- Throws a round spot of sunlight on four photodiodes, whose balance tells a tracker how far it is off the sun.
- Datum: the face of a round circuit board, with the photodiodes at its centre.
- The diodes need a spot 7 to 9 mm across. It should move at least 0.4 mm per degree, and at 15° off the sun its centre must still land on the board.
- Two 2.2 mm screws, 17 mm either side of centre, go through the part and the board into posts.
- A hood with a 44 mm bore surrounds it. Its window lies 53 mm above the board.
- The window passes only infrared from 750 nm up, so no other infrared may reach the diodes.
- Sealed, but hot in summer; 300 a year, no mould.

The distance from hole to board sets the sensitivity. A cup 30 mm tall moves the spot about 0.5 mm per degree. An 8 mm hole in its end gives the spot size.

At 15° the spot's centre has moved about 8 mm. The cup is 21 mm across with 1.5 mm walls, so its inside radius is 9 mm and the centre still reaches the board.

A flat foot, 2 mm thick and 40 mm long, carries the two screws and passes inside the 44 mm hood. Cup and foot are one piece, so no joint between them can leak light.

Printing in PA12 needs no mould and builds the hollow form directly. Bare nylon lets infrared through, which would blur the spot, so the part gets a matt carbon-black paint that blocks infrared and cuts reflections inside the cup.

The part in CadQuery (millimetres):

```python
"""Sensor mask. Throws a spot of sun on the four photodiodes."""

import cadquery as cq

CLEAR = {2: 2.4, 3: 3.4, 4: 4.5, 5: 5.5, 6: 6.6}
EYE_SCREW = 17
MASK_D, MASK_L, MASK_WALL, MASK_HOLE = 21, 30, 1.5, 8

EYE_SCREWS = [(EYE_SCREW, 0), (-EYE_SCREW, 0)]

mask = (
    cq.Workplane("XY")
    .slot2D(2 * EYE_SCREW + 6, 6)
    .extrude(2)
    .union(cq.Workplane("XY").circle(MASK_D / 2).extrude(MASK_L))
    .cut(cq.Workplane("XY").circle(MASK_D / 2 - MASK_WALL).extrude(MASK_L - MASK_WALL))
    .cut(
        cq.Workplane("XY")
        .workplane(offset=MASK_L - MASK_WALL)
        .circle(MASK_HOLE / 2)
        .extrude(MASK_WALL)
    )
    .cut(cq.Workplane("XY").pushPoints(EYE_SCREWS).circle(CLEAR[2] / 2).extrude(2))
)

result = mask
```
